- Gripping face of a small robot gripper's finger; it holds plastic sprues, usually 4 mm thick.
- Datum: the middle one of three holes in the finger's flat seat. The seat is 4 mm wide and runs 8.7 mm toward the tip and about 9 mm toward the root. The gripping face must lie 1.4 mm above it.
- Holes: 1.9 mm, at 6 mm pitch, with a 0.3 mm lead-in. After 1.3 mm of metal each widens to 2.7 mm and opens at the finger's sloping back, which lies 1.8, 3.6 and 5.3 mm below the seat, from tip to root.
- Load: 7.5 N at the tip end, about 10 N at mid-length, and 2 N along the face.
- Sprues reach 160 °C. Silicone is banned, and the compound must be a stock grade; HNBR is not stocked.
- A worn pad must come off without solvent or heat.
- 3,000 a year.

Grip and easy replacement call for a soft pad that holds itself. Three studs with cone heads, 2.6 mm across, squeeze through the 1.9 mm holes and spring out behind the metal. Their necks are 1.2 mm long for 1.3 mm of metal, so they stay stretched and hold the pad down.

The heads are 1.8, 2.9 and 4.7 mm long, following the finger's slope. Fitted, each ends 0.6 to 1.3 mm beyond the back, where the fitter can see it.

The pad is 16 × 4 × 1.4 mm, set 0.5 mm toward the tip. Its gripping edges have a 0.4 mm radius.

It is compression moulded. The mould parts along the studs, so no head is stripped through a hole, and a slide forms the gripping face free of flash.

NBR is the nearest permitted stock grade. It bears about 100 °C, so the 160 °C target is missed by 60 °C. HNBR, at about 150 °C, would still fall short; FKM bears about 200 °C, and must be stocked before the pads hold sprues that hot.

The part in CadQuery (millimetres):

```python
"""Pad. Its origin is on its back, at the middle stud; the studs point to +X and the finger's tip lies toward -Y."""

import cadquery as cq

JAW_T = 4
PAD_L = 16
PAD_T = 1.4
PAD_Y = -18.8               # middle of the gripping face, from the finger's pivot
PAD_CORNER_R = 0.9
PAD_EDGE_R = 0.4
STUD_Y = -18.3              # middle stud, from the same pivot
STUD_PITCH = 6
STUD_D = 1.9
STUD_ROOT_R = 0.2
STUD_GRIP = 1.3             # metal under each head, short so that no stud buckles as it is pushed in
STUD_PRELOAD = 0.1          # the necks are shorter by this, and draw the pad onto its seat
HEAD_D = 2.6
HEAD_TOP_D = 1.9
HEAD_LENGTHS = (1.8, 2.9, 4.7)      # from the tip to the root
HEAD_R = 0.2

STUDS = [((i - 1) * STUD_PITCH, head) for i, head in enumerate(HEAD_LENGTHS)]

neck = STUD_GRIP - STUD_PRELOAD
pad = (
    cq.Workplane("YZ")
    .center(PAD_Y - STUD_Y, 0)
    .rect(PAD_L, JAW_T)
    .extrude(-PAD_T)
    .edges("|X")
    .fillet(PAD_CORNER_R)
    .faces("<X")
    .edges()
    .fillet(PAD_EDGE_R)
)

# Studs with cone heads, which snap through the jaw
for y, head in STUDS:
    stud = (
        cq.Workplane("XY", origin=(0, y, 0))
        .polyline([(0, 0), (neck + head, 0), (neck + head, HEAD_TOP_D / 2), (neck, HEAD_D / 2),
                   (neck, STUD_D / 2), (0, STUD_D / 2)])
        .close()
        .revolve(360, (0, 0, 0), (1, 0, 0))
        .faces(">X")
        .edges()
        .fillet(HEAD_R)
    )
    pad = pad.union(stud)

roots = cq.selectors.BoxSelector(
    (-0.1, -STUD_PITCH - 0.5, -0.5), (0.1, STUD_PITCH + 0.5, 0.5)
)
result = pad.edges(roots).fillet(STUD_ROOT_R)
```
